- A linear slide's body needs closing at the end away from the motor, and the plate also carries the bracket under the cover's end.
- Heights from the underside, widths from the centreline, mm.
- Base: 120 wide, walls 48 high, M4 threads 12 deep at ±55, height 24. A groove runs along each side at height 36.
- Cover bracket, on the inner face: M4 threads 12 deep at ±35, height 68.
- Cover: stops 0.5 short of the plate. Its top is at 80 out to ±31 and slopes to 73 at ±49.
- Room beyond the base: 27. Nothing may catch a sleeve.
- Load: half of a 100 N hand load on the cover, through the bracket.
- 500 a year.

The plate hides the body's end and holds up one end of the cover, a load of only 50 N. The screw heads therefore set its thickness. At 10 mm, counterbores 4.5 mm deep sink the M4 heads fully and leave 5.5 mm beneath them. An M4 × 16 then enters its thread by 10.5 mm of 12.

The outline follows the body: 120 mm wide up to height 47, then in to ±49 at 73 and ±31 at 80, in line with the cover. That closes the end of the side slots only in part: the notches described below leave an opening 4 mm wide at each. A 0.5 mm chamfer breaks the outer edge.

It is milled from 6061-T6 plate, then turned over and faced to thickness. A notch 4 mm wide and 4 mm deep continues each side groove through the plate.

The part in FreeCAD (millimetres):

```python
"""End plate."""

import FreeCAD as App
import Part
from FreeCAD import Vector

PX = Vector(1, 0, 0)
SIDES = (-1, 1)
CLEAR = {3: 3.4, 4: 4.5, 5: 5.5, 6: 6.6}
COUNTERBORE = {4: 7.5, 5: 9.5, 6: 11}
LEAD_IN = 0.5
BODY_W = 120
BODY_H = 80
PLATE_T = 10
HALF_W = BODY_W / 2
SLOT_Z = 36
COVER_Y = 49
COVER_KNEE_Z = 73
COVER_FLAT_Y = 31
COVER_R = 4
END_KNEE_Z, NOTCH_W, NOTCH_DEPTH = 47, 4, 4
END_LOW, END_HIGH = (55, 24), (35, 68)  # y, z of the end plate's screws


def pair(x, y, z):
    return [Vector(x, side * y, z) for side in SIDES]


def mirrored(half):
    """The other half of an outline; a corner is (u, v, radius)."""
    return [(-u, v, r) for u, v, r in reversed(half)]


def whole(half):
    return half + mirrored(half)


END_OUTLINE = whole([(HALF_W, 0, 1), (HALF_W, END_KNEE_Z, COVER_R), (COVER_Y, COVER_KNEE_Z, COVER_R), (COVER_FLAT_Y, BODY_H, COVER_R)])


def outline_plate(corners, thickness):
    points = [Vector(0, u, v) for u, v, r in corners]
    body = Part.Face(Part.makePolygon(points + points[:1])).extrude(PX * thickness)
    for u, v, r in corners:
        middle = Vector(thickness / 2, u, v)
        body = body.makeFillet(r, [e for e in body.Edges if e.CenterOfMass.distanceToPoint(middle) < 1e-3])
    return body


def cut_holes(body, points, m, depth, sink):
    tools = []
    for p in points:
        tools.append(Part.makeCylinder(CLEAR[m] / 2, depth, p - PX * depth, PX))
        tools.append(Part.makeCylinder(COUNTERBORE[m] / 2, sink, p - PX * sink, PX))
    return body.cut(tools)


def cut_notches(body, sides):
    """The side grooves run out through an end piece."""
    low, high = SLOT_Z - NOTCH_W / 2, SLOT_Z + NOTCH_W / 2
    for side in sides:
        bottom = side * (HALF_W - NOTCH_DEPTH)
        centre = side * (HALF_W - NOTCH_DEPTH + NOTCH_W / 2)
        outside = side * (HALF_W + NOTCH_DEPTH)
        end = Part.Arc(Vector(0, centre, low), Vector(0, bottom, SLOT_Z), Vector(0, centre, high)).toShape()
        flanks = Part.makePolygon([
            Vector(0, centre, high),
            Vector(0, outside, high),
            Vector(0, outside, low),
            Vector(0, centre, low),
        ])
        body = body.cut(Part.Face(Part.Wire([end] + flanks.Edges)).extrude(PX * PLATE_T))
    return body


plate = outline_plate(END_OUTLINE, PLATE_T)
plate = plate.makeChamfer(LEAD_IN, [e for e in plate.Edges if e.CenterOfMass.x > PLATE_T - 1e-3])
plate = cut_notches(plate, SIDES)
plate = cut_holes(plate, pair(PLATE_T, *END_LOW) + pair(PLATE_T, *END_HIGH), 4, PLATE_T, 4.5)

result = plate.removeSplitter()
Part.show(result)
```
